Each wheel of a paddy robot is turned by a gearmotor through a short shaft that must carry the wheel's loads itself. Along the axis, from the inboard face of the inner bearing, the neighbours are: the gearmotor's hollow output from -37 to -8 mm, 10 mm in bore with flats 8 mm apart; two bearings, 12 mm in bore and 8 mm wide, at 0 and 40 mm with a spacer between; a lip seal for a 15 mm land at 51 to 58 mm; and a 12 mm hub seated at 59 mm, with a 4 mm cross pin at 69 mm. At 90 mm the shaft's end stops the washer of an M5 screw that holds a cap. Peak torque is 8 N m, and 20 N sideways at a radius of 205 mm adds 4.1 N m of bending, all in muddy water; 100 shafts a year.

Mud and water rule out plain steel, and 303 stainless turns freely, so the shaft is turned from bar, 121 mm long.

The 15 mm seal land does two jobs: its inner shoulder locates the outer bearing, and its outer one seats the hub. The land is ground, because the lip would wear on turning marks. A circlip in a groove at the inner bearing closes the stack.

The bearing seats are 12.01 mm for a light press. The hub end is 11.97 mm, so the hub slips on and the 4 mm pin carries the torque.

The drive end is 9.95 mm with flats 7.9 mm apart over 23.5 mm, a slip fit in the gearmotor. It is the weakest section: counting only a 7.9 mm circle, 8 N m gives 83 MPa of shear. Bending beside the outer bearing adds only about 25 MPa in a 12 mm section.

The outer end is tapped M5, 11 mm deep.

CAD program (OpenSCAD, mm):

```openscad
// Stub shaft. z points outboard along the axis, and the inboard face of the inner bearing is at z = 213.

$fn = 96;
eps = 0.01;

WEB_T = 10;
WHEEL_OUT_W = 287;
WEB_W = WHEEL_OUT_W - WEB_T;
HUB_T = 11;
HUB_RECESS = 6;
PIN_D = 4;
PIN_W = 282;
SHAFT_D = 12;
BEARING_B = 8;
BEARING_WS = [213, 253];
SEAL_LAND_D = 15;
SHAFT_FROM = 182;
SHAFT_STEP = 206;
SHAFT_TO = 303;
SHAFT_THREAD = 11;
SHAFT_DRILL = 14;
DRIVE_D = 10;
DRIVE_FLATS = 8;
FLAT_L = 23.5;
SHAFT_GROOVE_D = 11.5;
SHAFT_GROOVE_B = 1.1;
SHOULDER_W = BEARING_WS[1] + BEARING_B;
HUB_SEAT_W = WEB_W - HUB_T + HUB_RECESS;

DRIVE_FIT = DRIVE_D - 0.05;
FLATS_FIT = DRIVE_FLATS - 0.1;
HUB_FIT = SHAFT_D - 0.03;
SEAT_FIT = SHAFT_D + 0.01;  // k6

SHAFT_INNER = [
    [DRIVE_FIT - 2, SHAFT_FROM],
    [DRIVE_FIT, SHAFT_FROM + 1],
    [DRIVE_FIT, SHAFT_STEP],
    [SEAT_FIT - 1, SHAFT_STEP],
    [SEAT_FIT, SHAFT_STEP + 1],
    [SEAT_FIT, SHOULDER_W],
    [SEAL_LAND_D, SHOULDER_W]
];
SHAFT_OUTER = [
    [SEAL_LAND_D, HUB_SEAT_W - 1],
    [SEAL_LAND_D - 1, HUB_SEAT_W],
    [HUB_FIT, HUB_SEAT_W],
    [HUB_FIT, SHAFT_TO - 0.5],
    [HUB_FIT - 1, SHAFT_TO]
];

// Revolves a profile of [diameter, z] about z.
module lathe(points) {
    rotate_extrude()
        polygon([for (p = points) [p[0] / 2, p[1]]]);
}

module groove() {
    translate([0, 0, BEARING_WS[0] - SHAFT_GROOVE_B])
        difference() {
            cylinder(d = SEAL_LAND_D, h = SHAFT_GROOVE_B);
            translate([0, 0, -1])
                cylinder(d = SHAFT_GROOVE_D, h = SHAFT_GROOVE_B + 2);
        }
}

module drive_flats() {
    for (a = [0, 180])
        rotate([0, 0, a])
            translate([-DRIVE_D / 2, FLATS_FIT / 2, SHAFT_FROM - eps])
                cube([DRIVE_D, DRIVE_D - FLATS_FIT / 2, FLAT_L + eps]);
}

module end_hole(d, depth) {
    translate([0, 0, SHAFT_TO - depth])
        cylinder(d = d, h = depth + eps);
}

difference() {
    lathe(concat([[0, SHAFT_FROM]], SHAFT_INNER, SHAFT_OUTER, [[0, SHAFT_TO]]));
    groove();
    drive_flats();
    translate([0, 0, PIN_W])
        rotate([90, 0, 0])
            cylinder(d = PIN_D, h = SHAFT_D + 2 * eps, center = true);
    end_hole(5, SHAFT_THREAD);
    end_hole(4.2, SHAFT_DRILL);
}
```
